When air or power fails, one person shuts a pipeline valve with this wheel, indoors or in the rain, by 9.25 turns at about 5.4 N m and with no more than 100 N of hand force, though a hard pull against the end stop can reach 24 N m. It sits on a 12 mm shaft that has a 4 mm cross hole 7 mm from its end; other moving parts begin 46.8 mm from that end, and a pipe 140 mm across runs parallel to the shaft, 225 mm from axis to axis. Yearly need: 2,000.

At 260 mm across, the wheel needs 5.4 / 0.13 = 42 N at the rim, which leaves more than half of the 100 N for a stiffer valve. Between rim and pipe, 225 - 130 - 70 = 25 mm remains for the fingers.

Cast iron poured in sand suits a broad, open shape with one parting plane through the middle of the rim. The sides narrow away from that plane. The rim is 20 mm thick with 6 mm rounds on its outer edges for the palm, and scallops inside it give the fingers a hold. Five spokes, 27 mm wide and fluted on both faces, join it to the hub.

The hub is 30 mm across and 45 mm long, which just stays clear of the moving parts behind it. It stands out 32 mm from the rim's middle plane on the free side. The cross hole lies 15 mm beyond the rim's face, so drill and punch reach it past the rim. Powder coating keeps off rust.

The part in CadQuery (millimetres):

```python
"""Handwheel.

The origin lies on the shaft's axis in the rim's middle plane. z points to the free side, and the shaft's end is at z = 32.
SHAFT_Y and HAND_Y are places along the shaft: its two ends, and the rim's middle plane.
"""

from math import asin, cos, degrees, radians, sin, tan
import cadquery as cq

SIDES = (-1, 1)
SHAFT_D = 12
SHAFT_Y = (-44, 144)
CROSS_PIN = 4
HAND_D, HAND_Y, HAND_IN, HAND_BOSS, SPOKES, SPOKE_W = 260, 112, 208, 80, 5, 27
HAND_HUB_D, HAND_HUB, HAND_PIN = 30, (-13, SHAFT_Y[1] - HAND_Y), 25  # the hub stands out on the free side, so that drill and punch pass the rim


def polar(r, angle):
    return r * cos(radians(angle)), r * sin(radians(angle))


def bar(d, start, end, edge=1):
    """The outline of a shaft with both ends chamfered."""
    return [(start, 0), (start, d / 2 - edge), (start + edge, d / 2), (end - edge, d / 2), (end, d / 2 - edge), (end, 0)]


def window(z, draft):
    """The outline of the opening between two spokes at height z, widened by the draft."""
    grow = z * tan(radians(draft))
    inner, outer = HAND_BOSS / 2 - grow, HAND_IN / 2 - 2 + grow
    a, b = (180 / SPOKES - degrees(asin((SPOKE_W / 2 - grow) / r)) for r in (inner, outer))
    outline = (
        cq.Workplane("XY", origin=(0, 0, z))
        .moveTo(*polar(inner, a))
        .threePointArc((inner, 0), polar(inner, -a))
        .lineTo(*polar(outer, -b))
        .threePointArc((outer, 0), polar(outer, b))
        .close()
        .val()
    )
    return outline.fillet2D(8 + grow, outline.Vertices())


def handwheel_casting(stock=0):
    rim, draft = HAND_D / 2, 12
    half = [(HAND_HUB_D / 2 + 1, 5), (rim - 27, 5), (rim - 13, 7), (rim - 11, 10), (rim - 1, 10)]
    front, back = HAND_HUB[0] - stock, HAND_HUB[1] + stock
    outline = [(0, back), (HAND_HUB_D / 2, back), *half, (rim, 0), *[(r, -z) for r, z in reversed(half)], (HAND_HUB_D / 2, front), (0, front)]
    section = (
        cq.Sketch()
        .polygon([*outline, outline[0]])
        .vertices(cq.selectors.BoxSelector((rim - 1.5, -11, -1), (rim - 0.5, 11, 1)))
        .fillet(6)
        .reset()
        .vertices(cq.selectors.BoxSelector((rim - 11.5, -11, -1), (rim - 10.5, 11, 1)))
        .fillet(2)
        .reset()
    )
    wheel = cq.Workplane("XZ").placeSketch(section).revolve(360, (0, 0, 0), (0, 1, 0))

    opening = cq.Workplane(obj=cq.Solid.makeLoft([window(0, draft), window(8, draft)], True))
    for angle in (-14, 0, 14):  # finger scallops
        scallop = cq.Solid.makeCone(18, 18 + 8 * tan(radians(draft)), 8, pnt=cq.Vector(*polar(HAND_IN / 2 - 18, angle), 0))
        opening = opening.union(cq.Workplane(obj=scallop))
    opening = opening.mirror("XY", union=True)

    flute = cq.Workplane("XY").polyline(bar(18, HAND_BOSS / 2, HAND_IN / 2 - 2, 6)).close().revolve(360, (0, 0, 0), (1, 0, 0))
    for i in range(SPOKES):
        angle = i * 360 / SPOKES
        wheel = wheel.cut(opening.rotate((0, 0, 0), (0, 0, 1), angle))
        for s in SIDES:  # a flute along each face of each spoke
            wheel = wheel.cut(flute.translate((0, 0, s * 11.5)).rotate((0, 0, 0), (0, 0, 1), angle + 180 / SPOKES))
    return wheel


wheel = handwheel_casting()
wheel = wheel.cut(cq.Workplane("XY").circle(SHAFT_D / 2).extrude(HAND_D, both=True))
wheel = wheel.cut(cq.Workplane("YZ", origin=(-HAND_HUB_D, 0, HAND_PIN)).circle(CROSS_PIN / 2).extrude(2 * HAND_HUB_D))

result = wheel
```
